In the slow joints of a robot's arm and flippers, six planet gears run between a 29-tooth sun and a fixed 67-tooth ring, both module 1 with 20° teeth. Design that planet. Its ground pin is 7.98 mm in diameter and stands 24 mm from the joint's axis. Taking the thrust washer's face as zero, the carrier's face is at 13.5 mm. The joint moves at up to 20°/s in grease, reverses often, and slips at 330 N·m on the carrier. Play at the joint shows at the gripper, so backlash must be small. With 24 in each robot, 2,880 are made a year.

The sun and ring leave room for 19 teeth. At slip each pin carries 330/(6 × 0.024) = 2.3 kN, so each of the planet's two meshes takes 1.15 kN. A 13 mm face leaves 0.5 mm of end play and bends the teeth at about 1,150/(13 × 0.31) = 285 MPa. They bend both ways on every turn, which calls for case-hardened 16MnCr5.

A plain bush suits this slow, heavily loaded pin. The bore is 10 mm for a pressed 8 × 10 × 12 bush, which sees 2,300/(8 × 12) = 24 MPa. Between bore and tooth roots 3.25 mm of steel remain.

The gear is turned and hobbed, with 0.04 mm taken off each tooth for backlash. The bore is ground after hardening, so the bush sits true. Small chamfers guide the bush in and break the tooth ends.

The model, in CadQuery:

```python
"""Planet."""

import math
import cadquery as cq

LEAD_IN = 0.5
FINE_BACKLASH = 0.04  # off each tooth; the fine one on worm wheels and planetary stages
PLANET_MODULE = 1
PLANET_TEETH = 19
PLANET_W = 13
PLANET_BUSH = (10, 12)


def polar(radius, angle):
    return radius * math.cos(math.radians(angle)), radius * math.sin(math.radians(angle))


def gear_face(module, teeth, backlash, addendum=1, dedendum=1.25):
    """Involute teeth of 20 degrees, the first on the x axis."""
    pitch = module * teeth / 2
    base, tip, root = pitch * math.cos(math.radians(20)), pitch + addendum * module, pitch - dedendum * module
    middle_r = (base + tip) / 2

    def roll(r):
        a = math.acos(min(base / r, 1))
        return math.tan(a) - a

    def half(r):
        return math.degrees(math.pi / 2 / teeth - backlash / 2 / pitch + roll(pitch) - roll(r))

    face = cq.Workplane("XY").moveTo(*polar(root, -half(base)))
    for middle in (360 * k / teeth for k in range(teeth)):
        face = (
            face.lineTo(*polar(base, middle - half(base)))
            .threePointArc(polar(middle_r, middle - half(middle_r)), polar(tip, middle - half(tip)))
            .threePointArc(polar(tip, middle), polar(tip, middle + half(tip)))
            .threePointArc(polar(middle_r, middle + half(middle_r)), polar(base, middle + half(base)))
            .lineTo(*polar(root, middle + half(base)))
            .threePointArc(polar(root, middle + 180 / teeth), polar(root, middle + 360 / teeth - half(base)))
        )
    return face.close()


def gear_tip(module, teeth):
    return module * (teeth + 2)


def planet_blank():
    r, bore = gear_tip(PLANET_MODULE, PLANET_TEETH) / 2, PLANET_BUSH[0] / 2
    return (
        cq.Workplane("XZ")
        .polyline([
            (bore + LEAD_IN, 0),
            (r - 0.3, 0),
            (r, 0.3),
            (r, PLANET_W - 0.3),
            (r - 0.3, PLANET_W),
            (bore + LEAD_IN, PLANET_W),
            (bore, PLANET_W - LEAD_IN),
            (bore, LEAD_IN),
        ])
        .close()
        .revolve(360, (0, 0, 0), (0, 1, 0))
    )


teeth = gear_face(PLANET_MODULE, PLANET_TEETH, FINE_BACKLASH).extrude(PLANET_W)
planet = planet_blank().intersect(teeth)

result = planet
```
